This piece bridges the two legs of a steered wheel's fork and hangs from the kingpin. Heights are above the floor, other sizes from the kingpin's axis.

The tyre reaches 200 mm up. The legs' inner faces are 41 mm out on either side. Each leg is 72 mm wide and has a rebate 2 mm deep from 206 mm to its top at 220 mm, with holes for two M6 screws at 213 mm, 28 mm either side of the middle.

The kingpin's foot, 58 mm across, rests at 220 mm, with a 33.97 mm spigot 2 mm long below it. Eight M4 screws on a 45 mm circle come from below and find their threads above the kingpin.

The wheel's cable, 6 mm thick, arrives from the inboard side, through a notch in the middle of that leg, 16 mm wide and open from 205 mm to the top, and goes up through the kingpin's 30 mm bore. It must never touch the tyre. Sills load the axle, 100 mm up, with an estimated 2 kN up and 1.5 kN back. Rain gets in. 80 a year.

Between rebate and kingpin there are 14 mm of height, so the crown is a solid plate, 72 × 86 × 14 mm. Its edges reach 43 mm out and fill the rebates. The ledge under each edge takes the wheel's upward load, which spares the leg screws that shear. The backward load stays with them: 1.5 kN, 113 mm below the screws, makes 170 N m. Without help from the ledges, four screws 28 mm from the middle each bear 1.5 kN from this moment and 0.4 kN directly, at right angles, so 1.6 kN in all. An M6 screw of A2-70 stainless yields in shear at about 5 kN, so they hold.

A 34 mm bore centres the kingpin's spigot and gives the cable room to turn upward. It stops 2 mm above the underside, and this floor keeps the cable off the tyre. A 3 mm hole in it drains rain. The cable enters by a 9 mm duct, sized for a grommet, between two of the M4 screws.

Those screws have their heads sunk 4.4 mm, so nothing hangs toward the tyre. Each edge has two M6 threads 14 mm deep.

Milling from 6061-T6 plate suits 80 a year: one outline, pockets from both faces, then a jig for the edge holes. A casting would need the same bores and threads machined afterwards.

CAD program (build123d, mm):

```python
"""Crown."""

import math
from build123d import *

CUT = Mode.SUBTRACT
MIDDLE = [(0, 0)]
SIDES = (1, -1)  # outboard, inboard
PITCH = {3: 0.5, 4: 0.7, 5: 0.8, 6: 1, 10: 1.5}
CLEAR = {3: 3.4, 4: 4.5, 5: 5.5, 6: 6.6, 10: 11}


def ring(d, count, start=0, centre=(0, 0)):
    """Evenly spaced points on a circle."""
    turns = [math.radians(start + 360 * k / count) for k in range(count)]
    return [(centre[0] + d / 2 * math.cos(a), centre[1] + d / 2 * math.sin(a)) for a in turns]


FORK_HALF = 41
LEG_W = 72
CROWN_Z, CROWN_TOP, REBATE = 206, 220, 2
CROWN_MID = (CROWN_Z + CROWN_TOP) / 2
LEG_HOLES, LEG_TAP_DEPTH = [(28, CROWN_MID), (-28, CROWN_MID)], 14
CROWN_BORE = 34
CROWN_FLOOR = 208
CROWN_DRAIN = 3
CROWN_DUCT = 9
INNER_RING_HOLES = ring(45, 8, 22.5)
SINK_D, SINK = 8, 4.4  # for an M4 cap head


def rod(d, z0, z1, at=MIDDLE, plane=Plane.XY, mode=Mode.ADD):
    with BuildSketch(plane.offset(z0)) as section:
        with Locations(*at):
            Circle(d / 2)
    extrude(section.sketch, z1 - z0, dir=plane.z_dir, mode=mode)


def holes(d, z0, z1, at=MIDDLE, plane=Plane.XY):
    rod(d, z0, z1, at, plane, CUT)


def block(length, width, z0, z1, at=MIDDLE, r=0, plane=Plane.XY, mode=Mode.ADD):
    with BuildSketch(plane.offset(z0)) as section:
        with Locations(*at):
            RectangleRounded(length, width, r) if r else Rectangle(length, width)
    extrude(section.sketch, z1 - z0, dir=plane.z_dir, mode=mode)


def drilled(d, depth, plane, at=MIDDLE):
    """Blind holes into a face, ending in a 118 degree point."""
    point = d / 2 / math.tan(math.radians(59))
    holes(d, -depth, 0, at, plane)
    with Locations(*[plane.location * Pos(x, y, -depth - point / 2) for x, y in at]):
        Cone(0, d / 2, point, mode=CUT)


def tap_drill(d, depth):
    """Diameter and depth of the hole under a blind thread."""
    return d - PITCH[d], depth + 3 * PITCH[d]


def tapped(d, depth, plane, at=MIDDLE):
    drilled(*tap_drill(d, depth), plane, at)
    holes(d, -depth, 0, at, plane)


CROWN_EDGES = [Plane((0, s * (FORK_HALF + REBATE), 0), (-s, 0, 0), (0, s, 0)) for s in SIDES]

with BuildPart() as crown:
    block(LEG_W, 2 * (FORK_HALF + REBATE), CROWN_Z, CROWN_TOP)
    holes(CROWN_BORE, CROWN_FLOOR, CROWN_TOP)
    holes(CROWN_DRAIN, CROWN_Z, CROWN_FLOOR)
    holes(CLEAR[4], CROWN_Z, CROWN_TOP, INNER_RING_HOLES)
    holes(SINK_D, CROWN_Z, CROWN_Z + SINK, INNER_RING_HOLES)
    for edge in CROWN_EDGES:
        tapped(6, LEG_TAP_DEPTH, edge, LEG_HOLES)
    holes(CROWN_DUCT, -FORK_HALF, 0, [(0, CROWN_MID)], CROWN_EDGES[1])

result = crown.part
```
